Needed: 100,000 a year of the frame that keeps walls off a quadcopter's four propellers. Datum: the craft's middle at floor level.
- Propellers: 55 across, on axes at (±33, ±33), blades between z = 30 and 34.
- It is held by the motor cups on the same axes, entered from below. They are 4.75 in radius at z = 19, narrowing downward by 1°, with a fairing of 2.2 radius 4.1 inboard. Cooling windows reach up to z = 13.8 and stay open.
- The arm tips above are 5.2 in radius. On both sides of each axis the upper shell has a ledge at z = 20.8, 1.9 long, with 0.55 of depth.
- A roll hoop plugs in from above at (±22.6, ±62.4) with pegs 1.4 thick and 3 long.
- 1 N sideways anywhere on the rim must not reach the blades.
- At most 145 square, and light; the air must pass.

PA6 bends a long way before it breaks, which suits both a rim that meets walls and hooks that must spring. One moulding ties all four corners together.

Four arcs, about 1.2 mm wide and 1.9 mm high, stand 3.4 mm outside the blade tips at blade height. Straight bars join them. Eight struts, only 1.5 mm wide for the air, rise to the rim and deepen toward their roots, where bending is greatest.

At each motor a collar 3 mm high slides on the cup with 0.1 mm of play and ends above the cooling windows. Two jaws beside it carry hooks that bite 0.45 mm over the ledges. A 1 mm slit frees each jaw to spring, and a groove below each hook lets the mould form its underside.

The hoop's posts are 2.6 mm thick, for a wall round each socket, which leaves 2.3 mm to the blades. The 1 N push is still to be tested, at mid-arc.

The model, in FreeCAD:

```python
"""Guard."""

import math
import FreeCAD as App
import Part
from FreeCAD import Vector

ROTOR_AT = 33  # each axis from the middle, in x and in y
CORNERS = [(-1, 1), (1, 1), (1, -1), (-1, -1)]  # front left, front right, rear right, rear left
DRAFT = 1.0
CRUSH_RIB, CRUSH_BLUNT, CRUSH_ROOM = 0.3, 0.2, 0.1  # press seats grip by V ribs, blunt in nylon, and are this loose between them
SEAM = 20  # height at which the shells meet
TIP_R = 5.2  # arm tip round each motor
CUP_R = 4.75
CUP_TOP = 19
FAIRING_AT, FAIRING_R = 4.1, 2.2  # covers the motor leads on the inner side of each cup
RING_TOP, RING_H = 33.5, 2  # heights
RING_R, RING_W, RING_EDGE = 30.9, 1.2, 0.7  # the arcs, about the rotor axes, rounded on the outer side
BAR_AT, BAR_W, BAR_L = 62.4, 1.8, 46.6
STRUT_ANGLE, STRUT_W, STRUT_H = 64.5, 1.5, 2.3  # to each side of the diagonal
STRUT_FOOT, STRUT_SLOPE = 8.2, 0.45  # its line passes the collar's top at this radius, and rises so
STRUT_FLARE = 0.9  # it is so much deeper at the lobe, above and below
POST_AT, POST_T = 31.2, 1.8
COLLAR_TOP, COLLAR_H, COLLAR_W, COLLAR_PLAY = 17.2, 3, 0.8, 0.1
JAW_END, JAW_PLAY = -1.5, 0.1
HOOK_W = 1.4
HOOK_BITE = 0.45
HOOK_GROOVE = 0.25
HOOK_LEDGE = SEAM + 0.8
HOOK_Z = HOOK_LEDGE + HOOK_BITE
JAW_SLIT_AT, JAW_SLIT_W = 0.65, 1  # a slit frees each jaw from the lobe
LOBE = [(14.2, 6.4, 6.25), (16.5, 9.2, 6.4), (18.6, 10.4, 6.5), (20.6, 9.7, 6.5), (22.5, 6.7, 6.3)]  # height, reach from the axis, half width
LOBE_OUTLINE = [(0.3, 0.96), (0.66, 0.76), (0.92, 0.36)]  # shares of reach and half width
LOBE_POCKET = (7.7, 1.3, 2.5, 20.2)  # cored from below: place, half length, half width, top
SOCKET_BOSS_D, SOCKET_BOSS_LEAN = 2.6, 0.15  # the hoop's four posts are this thick, for a wall round each socket
PEG_D, PEG_L, PEG_GRIP = 1.4, 3, 0.1

ORIGIN, Z_DIR = Vector(0, 0, 0), Vector(0, 0, 1)


def tan(degrees):
    return math.tan(math.radians(degrees))


def polar(radius, degrees):
    return radius * math.cos(math.radians(degrees)), radius * math.sin(math.radians(degrees))


def polygon(points):
    """A face with these corners."""
    return Part.Face(Part.makePolygon(points + points[:1]))


def circle(radius, center):
    """A level round wire."""
    return Part.Wire(Part.Circle(center, Z_DIR, radius).toShape())


def nearest_edge(shape, point):
    """The edge whose middle is nearest to a point."""
    return min(shape.Edges, key=lambda e: e.CenterOfMass.distanceToPoint(point))


def pin(d, z0, z1, draft):
    """A round boss or core pin, d across at z0, that widens by its draft toward z1."""
    return Part.makeCone(d / 2, d / 2 + abs(z1 - z0) * tan(draft), abs(z1 - z0), Vector(0, 0, z0), Vector(0, 0, z1 - z0))


def rib(width, length, z0, z1):
    """A rib whose crest, width by length, lies at z0, drafted toward its root at z1."""
    grow = 2 * abs(z1 - z0) * tan(DRAFT / 2)
    ends = []
    for x, y, z in ((width / 2, length / 2, z0), ((width + grow) / 2, (length + grow) / 2, z1)):
        ends.append(Part.makePolygon([Vector(-x, -y, z), Vector(x, -y, z), Vector(x, y, z), Vector(-x, y, z), Vector(-x, -y, z)]))
    return Part.makeLoft(ends, True, True)


def press_seat(d, grip, ribs, mouth, depth):
    """The bore for a pin of d, with crush ribs and a lead-in; depth is negative if it runs down."""
    start, way = Vector(0, 0, mouth), Vector(0, 0, depth)
    at = (d - grip) / 2 - CRUSH_BLUNT + CRUSH_RIB
    corners = [polar(CRUSH_RIB, angle) for angle in (180, 300, 60)]
    crush_rib = polygon([Vector(at + x, y, mouth) for x, y in corners]).extrude(way)
    seat = Part.makeCylinder((d + CRUSH_ROOM) / 2, abs(depth), start, way)
    seat = seat.cut([crush_rib.rotated(ORIGIN, Z_DIR, i * 360 / ribs) for i in range(ribs)])
    core = Part.makeCylinder((d - grip) / 2, abs(depth), start, way).rotated(ORIGIN, Z_DIR, 180 / ribs)  # its seam lies between the ribs
    seat = seat.fuse(core).removeSplitter()
    return seat.fuse(pin(d - grip - 0.1, mouth + math.copysign(0.5, depth), mouth, 35)).removeSplitter()


def hull(big, small, apart, z):
    """The outline round two circles, the big one about the axis and the small one apart from it toward -x."""
    touch = 90 + math.degrees(math.asin((big - small) / apart))
    (bx, by), (sx, sy) = polar(big, touch), polar(small, touch)
    a, b = Vector(bx, -by, z), Vector(bx, by, z)
    c, d = Vector(sx - apart, sy, z), Vector(sx - apart, -sy, z)
    return Part.Wire([
        Part.Arc(a, Vector(big, 0, z), b).toShape(),
        Part.LineSegment(b, c).toShape(),
        Part.Arc(c, Vector(-apart - small, 0, z), d).toShape(),
        Part.LineSegment(d, a).toShape(),
    ])


def teardrop(grow, z):
    """The outline of a motor cup with the fairing for its leads, grown all round."""
    return hull(CUP_R + grow, FAIRING_R + grow, FAIRING_AT, z)


def cup(grow, top, bottom):
    """The tapered cup between two heights, grown all round."""
    return Part.makeLoft([teardrop(grow - (CUP_TOP - z) * tan(DRAFT), z) for z in (top, bottom)], True, True)


def strut_height(radius):
    """The line of a strut: its underside, but for the flare."""
    return COLLAR_TOP + (radius - STRUT_FOOT) * STRUT_SLOPE


def lobe_section(z, reach, half):
    """The lobe's outline at one height, from jaw to jaw round its tip."""
    side = [(JAW_END, half), *((u * reach, v * half) for u, v in LOBE_OUTLINE)]
    points = [Vector(u, v, z) for u, v in side] + [Vector(reach, 0, z)] + [Vector(u, -v, z) for u, v in side[::-1]]
    spline = Part.BSplineCurve()
    spline.interpolate(Points=points, Parameters=[-3.5, -2.5, -1.5, -0.6, 0, 0.6, 1.5, 2.5, 3.5])
    return Part.Wire([spline.toShape(), Part.LineSegment(points[-1], points[0]).toShape()])


def lobe_pocket():
    """Cores the lobe out from below."""
    at, long, wide, top = LOBE_POCKET
    ends = []
    for x, half_length, half_width, z in ((at - 0.3, long - 0.4, wide - 0.5, top), (at, long, wide, COLLAR_TOP - COLLAR_H - 1)):
        ellipse = Part.Ellipse(Vector(x, half_width, z), Vector(x + half_length, 0, z), Vector(x, 0, z))
        ends.append(Part.Wire(ellipse.toShape()))
    return Part.makeLoft(ends, True)


def hook_way():
    """The groove in the left jaw in which its hook stands, and through which the mould forms the hook's underside."""
    deep = 1.6
    return rib(HOOK_W, deep, LOBE[-1][0], COLLAR_TOP - COLLAR_H - 1).translated(Vector(0, TIP_R + HOOK_GROOVE - deep / 2, 0))


def jaw_slits():
    """The two slits that let a lobe's jaws spring."""
    slit = rib(JAW_SLIT_W, 3, COLLAR_TOP, LOBE[-1][0] + 1)
    return [slit.translated(Vector(JAW_SLIT_AT + JAW_SLIT_W / 2, side * (TIP_R + 0.5), 0)) for side in (-1, 1)]


def guard_corner():
    """One quarter of the guard about its rotor axis: collar, lobe with its two hooks, two struts and the arc."""
    root, inner, outer, under = TIP_R + 0.4, POST_AT - POST_T / 2, POST_AT + POST_T / 2, RING_TOP - RING_H
    side = [(root, strut_height(root) - STRUT_FLARE), (outer - 0.2, strut_height(outer - 0.2)), (outer - 0.1, under + 0.5), (inner + 0.1, under + 0.5),
            (inner, strut_height(inner) + STRUT_H), (root, strut_height(root) + STRUT_H + STRUT_FLARE)]
    strut = polygon([Vector(x, -STRUT_W / 2, z) for x, z in side]).extrude(Vector(0, STRUT_W, 0))
    strut = strut.makeFillet(1.6, [nearest_edge(strut, Vector(outer, 0, strut_height(outer)))])
    strut = strut.makeFillet(0.8, [nearest_edge(strut, Vector(inner, 0, strut_height(inner) + STRUT_H))])

    section = [(RING_R, under), (RING_R + RING_W + 0.05, under), (RING_R + RING_W, RING_TOP - 0.1), (RING_R + 0.05, RING_TOP - 0.1)]
    arc = polygon([Vector(x, 0, z) for x, z in section]).revolve(ORIGIN, Z_DIR, 2 * STRUT_ANGLE)
    top_edges = [e for e in arc.Edges if e.BoundBox.ZMin > RING_TOP - 0.2]
    arc = arc.makeFillet(RING_EDGE, [max(top_edges, key=lambda e: e.Length)])  # the outer one is the longest

    top, tip, groove = LOBE[-1][0], TIP_R - HOOK_BITE, hook_way()
    # a jaw gives way at 5 N: a gentle ramp on, about 10 N a corner, and 45 degrees off, about 20 N
    outline = [(tip, HOOK_Z), (tip + 1, HOOK_Z - 1), (tip + 1, top), (TIP_R + JAW_PLAY + 0.1, top), (tip, HOOK_Z + 0.2)]
    hook = polygon([Vector(-HOOK_W, y, z) for y, z in outline]).extrude(Vector(2 * HOOK_W, 0, 0)).common(groove)

    corner = Part.makeLoft([lobe_section(*row) for row in LOBE], True, False, False, 8)
    corner = corner.fuse(cup(COLLAR_PLAY + COLLAR_W, COLLAR_TOP, COLLAR_TOP - COLLAR_H)).removeSplitter()
    arm_r = TIP_R + JAW_PLAY
    arm_ends = [hull(arm_r + rise * tan(DRAFT / 2), arm_r + rise * tan(DRAFT / 2), 10, COLLAR_TOP + rise) for rise in (0, 8)]
    corner = corner.cut(Part.makeLoft(arm_ends, True, True))
    corner = corner.cut(cup(COLLAR_PLAY, COLLAR_TOP + 1, COLLAR_TOP - COLLAR_H - 1))
    corner = corner.cut([lobe_pocket(), groove, groove.rotated(ORIGIN, Z_DIR, 180)])
    corner = corner.fuse([hook, hook.rotated(ORIGIN, Z_DIR, 180)]).removeSplitter()
    corner = corner.cut(jaw_slits())
    return corner.fuse([
        strut.rotated(ORIGIN, Z_DIR, STRUT_ANGLE),
        strut.rotated(ORIGIN, Z_DIR, -STRUT_ANGLE),
        arc.rotated(ORIGIN, Z_DIR, -STRUT_ANGLE),
    ]).removeSplitter()


PEG_X, PEG_Y = (ROTOR_AT + v for v in polar(POST_AT, 45 + STRUT_ANGLE))
PEGS = [(sx * PEG_X, sy * PEG_Y) for sx, sy in CORNERS]


def make_guard():
    quarter = guard_corner().rotated(ORIGIN, Z_DIR, 45).translated(Vector(ROTOR_AT, ROTOR_AT, 0))
    bar = rib(BAR_W, BAR_L, RING_TOP, RING_TOP - RING_H).translated(Vector(BAR_AT, 0, 0))
    turned = [shape.rotated(ORIGIN, Z_DIR, angle) for shape in (quarter, bar) for angle in (0, 90, 180, 270)]
    guard = turned[0].multiFuse(turned[1:]).removeSplitter()

    bosses = []
    for x, y in PEGS:  # bosses for the hoop; each leans outward, so that both its sides have draft
        foot = Vector(x, y - math.copysign(SOCKET_BOSS_LEAN, y), strut_height(POST_AT) - 1)
        boss = Part.makeLoft([circle(SOCKET_BOSS_D / 2, foot), circle((SOCKET_BOSS_D + SOCKET_BOSS_LEAN) / 2, Vector(x, y, RING_TOP))], True)
        bosses.append(boss.makeChamfer(0.3, [e for e in boss.Edges if e.CenterOfMass.z < foot.z + 0.1]))
    guard = guard.multiFuse(bosses).removeSplitter()

    seat = press_seat(PEG_D, PEG_GRIP, 4, RING_TOP, -PEG_L - 0.3)
    return guard.cut([seat.translated(Vector(x, y, 0)) for x, y in PEGS])


result = make_guard()
Part.show(result)
```
